The cuff of a soft training glove is an open ring, and this part must bridge its opening and let one hand close it on wrists from 173 to 185 mm round. Measured from the wrist's middle with z toward the fingers, the cuff is 30.5 mm in outer radius and runs from z = -12 to 10 mm, its opening lies between 43° and 45°, its outside is loop cloth, a wrist strap covers everything above z = 6.5, and a rigid saddle occupies the arc from 192° to 304°. Expect skin contact, sweat and daily opening; 20,000 are needed a year.

Closing a soft ring over a range of wrists calls for a long overlap that bends easily. I use 3 mm neoprene with hook tape on the inside of its last 35 mm, which grips the cuff's loop cloth anywhere. The rest has no hooks, because on a 185 mm wrist 13 mm of the tab's inside faces the skin through the opening. It is a plain strip, so a steel-rule die cuts it flat and it wraps round the wrist when worn.

The tab covers 120°, from 14° to 134°. The first 29°, about 15 mm, is sewn to the cuff on one side of the opening. The other 89° gives 30.5 x 1.55 = 47 mm of lap. A 185 mm wrist opens the cuff by 12 mm and leaves about 35 mm, which is the length of the hook tape.

It is 16 mm wide, from z = -11 to 5. That keeps it inside the cuff's lower edge and 1.5 mm clear of the wrist strap. Its end is well short of the saddle.

CAD program (build123d, mm):

```python
"""Cuff tab. Bridges the cuff's opening. Drawn from 0° to 120° about z; on the cuff it is turned by a further 14°."""

from build123d import *

SNUG = 0.1  # the cuff stretches onto the wrist
WRIST_R = 27.6
CUFF_T = 3
TAB_FROM = -11
TAB_TO = 5
TAB_ANGLE = 120


def make_ring(radius, z0, z1, angle):
    with BuildPart() as part:
        with BuildSketch(Plane.XZ):
            Polygon((radius, z0), (radius + CUFF_T, z0), (radius + CUFF_T, z1), (radius, z1), align=None)
        revolve(axis=Axis.Z, revolution_arc=angle)
    return part.part


CUFF_TAB = (WRIST_R - SNUG + CUFF_T, TAB_FROM, TAB_TO, TAB_ANGLE)

result = make_ring(*CUFF_TAB)
```
